- Roof of a small infrared obstacle sensor that sits on an aircraft.
- Datum: centre of the plane where it meets the lower half; y aft, z up.
- Lower half: 28 x 34 mm with corners of 12.5 mm. Square ports, 7 mm wide, run out to x = ±17.5. Pegs 1.5 mm across and 2 mm high at (±7.3, 10.6).
- Screws: 1.4 mm thread-forming, from below at (±6, -4.6), up to z = 3.55.
- Circuit board: disc of 21.4 mm, top at z = -0.25, to be held down.
- Four emitters, 3 mm across, on the board at z = 0, looking to front, rear and both sides.
- Receiver: 6 x 3.6 x 3.2 mm, looks upward, centred on (0.8, -1.2). Its three leads, 2.54 mm apart, go down to the board. The emitters' light must not reach it inside the housing.
- Number: 100,000 a year.

Stray light is the main problem: the receiver must see echoes and not the emitters beside it. I sink it into the roof from outside, in a pocket with its own walls and floor, 1 mm thick, in ABS coloured with carbon black, since many dark dyes let infrared through. Only three holes of 1 mm pass the leads.

Left empty, these holes would miss the need: round each lead, 0.5 mm square, about 0.5 mm² would stay open, and scattered light would get through to the receiver's underside. So before the receiver is pressed in, it gets a bead of neutral-curing silicone, black with carbon, round the roots of its leads, which fills the holes. The silicone is an insulating grade, since it may join the three leads, and their ends stay clean for soldering.

The pocket's floor is at z = 5.4, so the receiver's top stands 1.4 mm above the roof, with a free view. The mould's outer half forms the pocket, and no slide is needed.

The roof rises to z = 7.2 with sloping sides. The housing parts through the ports, so each 4 mm bore is a half round that leaves the tool straight.

Two screw bosses come down to z = -0.25 and clamp the board as the screws are driven. Their pilots of 1.1 mm reach 4.4 mm up, past the screws' ends. Two sockets of 1.65 mm take the pegs and keep the port halves in line.

CAD program (CadQuery, mm):

```python
"""Head top."""

import math
import cadquery as cq

WALL = 1.2
RIB = 1.0
DRAFT = 1.0  # degrees, outer walls
RIB_DRAFT = 0.6  # degrees, bosses
PLAY = 0.15  # between mouldings that nest or are cemented
SMALL_SCREW_PILOT, SMALL_SCREW_BOSS = 1.1, 3.4
HEAD_PLAN = (14, 17, 12.5)
HEAD_EAVE = 3.2
HEAD_TOP = 7.2
HEAD_TOP_INSET = 5.6
PORT_D, PORT_BOX, PORT_X = 4, 7, 17.5
HEAD_SCREWS, HEAD_PEGS, HEAD_PEG_D = [(-6, -4.6), (6, -4.6)], [(-7.3, 10.6), (7.3, 10.6)], 1.5
HEAD_BOARD_T = 0.8
HEAD_BOARD_Z = -1.05
RECEIVER, RECEIVER_AT, RECEIVER_PROUD, RECEIVER_PITCH = (6, 3.6), (0.8, -1.2), 1.4, 2.54
RECEIVER_H, RECEIVER_HOLE_D = 3.2, 1.0  # its body, and the holes for its leads in the floor of its pocket, which black silicone fills
RECEIVER_SEAT = HEAD_TOP + RECEIVER_PROUD - RECEIVER_H


def lean(height, degrees=DRAFT):
    return height * math.tan(math.radians(degrees))


def taper(width, depth, radius, *levels):
    """A solid of one plan through levels (z, inset)."""
    sections = []
    for z, inset in levels:
        section = cq.Sketch().rect(width - 2 * inset, depth - 2 * inset)
        if radius:
            section = section.vertices().fillet(radius - inset)
        sections.append(section.moved(cq.Location(cq.Vector(0, 0, z))))
    return cq.Workplane("XY").placeSketch(*sections).loft(ruled=True)


def cone(x, y, z0, z1, d0, d1):
    return cq.Workplane(obj=cq.Solid.makeCone(d0 / 2, d1 / 2, z1 - z0, cq.Vector(x, y, z0)))


def boss(x, y, root, tip, d, full_root=None):
    """A boss: d across at its tip, drafted down to its root."""
    return cone(x, y, tip, root, d, d + 2 * lean(root - tip, RIB_DRAFT))


def pins(points, z0, z1, d):
    return cq.Workplane("XY", origin=(0, 0, z0)).pushPoints(points).circle(d / 2).extrude(z1 - z0)


def port_box():
    """The square sensor ports on both sides."""
    box = taper(2 * PORT_X, PORT_BOX, 0, (0, 0), (PORT_BOX / 2, lean(PORT_BOX / 2)))
    return box.edges(">Z and |X").fillet(1)


def port_bores():
    r = PORT_D / 2
    bore = (
        cq.Workplane("XZ")
        .polyline([(0, -1), (r, -1), (r, -0.5), (r + 1, -0.5), (r, 0.5), (r, 6.5), (0, 6.5)])
        .close()
        .revolve(360, (0, 0, 0), (0, 1, 0))
        .val()
    )
    y = HEAD_PLAN[1]
    ends = [((PORT_X, 0, 0), (-1, 0, 0)), ((-PORT_X, 0, 0), (1, 0, 0)), ((0, y, 0), (0, -1, 0)), ((0, -y, 0), (0, 1, 0))]
    return [cq.Workplane(obj=bore.moved(cq.Plane(at, normal=way).location)) for at, way in ends]


def head_roof(wall=0):
    x, y, radius = HEAD_PLAN
    return taper(
        2 * x,
        2 * y,
        radius,
        (-1 if wall else 0, wall),
        (HEAD_EAVE - 0.5 * wall, wall + lean(HEAD_EAVE, 2)),
        (HEAD_TOP - wall, HEAD_TOP_INSET + 0.3 * wall),
    )


def receiver_pocket(grow=0):
    """Sunk into the roof from outside; its walls and floor shut the receiver off from the emitters' stray light."""
    pocket = taper(*RECEIVER, 0, (RECEIVER_SEAT - grow, -0.1 - grow), (HEAD_TOP, -0.3 - grow))
    return pocket.translate((*RECEIVER_AT, 0))


top = head_roof().union(port_box()).cut(head_roof(WALL))

for x, y in HEAD_SCREWS:
    root, tip = HEAD_TOP - 0.9, HEAD_BOARD_Z + HEAD_BOARD_T
    top = top.union(boss(x, y, root, tip, SMALL_SCREW_BOSS))
for x, y in HEAD_PEGS:
    top = top.union(boss(x, y, HEAD_TOP, 0, HEAD_PEG_D + PLAY + 2 * RIB).intersect(head_roof(WALL / 2)))
top = top.union(receiver_pocket(RIB))

for bore in port_bores():
    top = top.cut(bore)
top = (
    top.cut(pins(HEAD_SCREWS, -1, 4.4, SMALL_SCREW_PILOT))
    .cut(pins(HEAD_PEGS, -1, 3.4, HEAD_PEG_D + PLAY))
    .cut(receiver_pocket())
)

x, y = RECEIVER_AT
for k in (-1, 0, 1):
    top = top.cut(cone(x + k * RECEIVER_PITCH, y, RECEIVER_SEAT - RIB, RECEIVER_SEAT, RECEIVER_HOLE_D, RECEIVER_HOLE_D + 0.1))

result = top
```
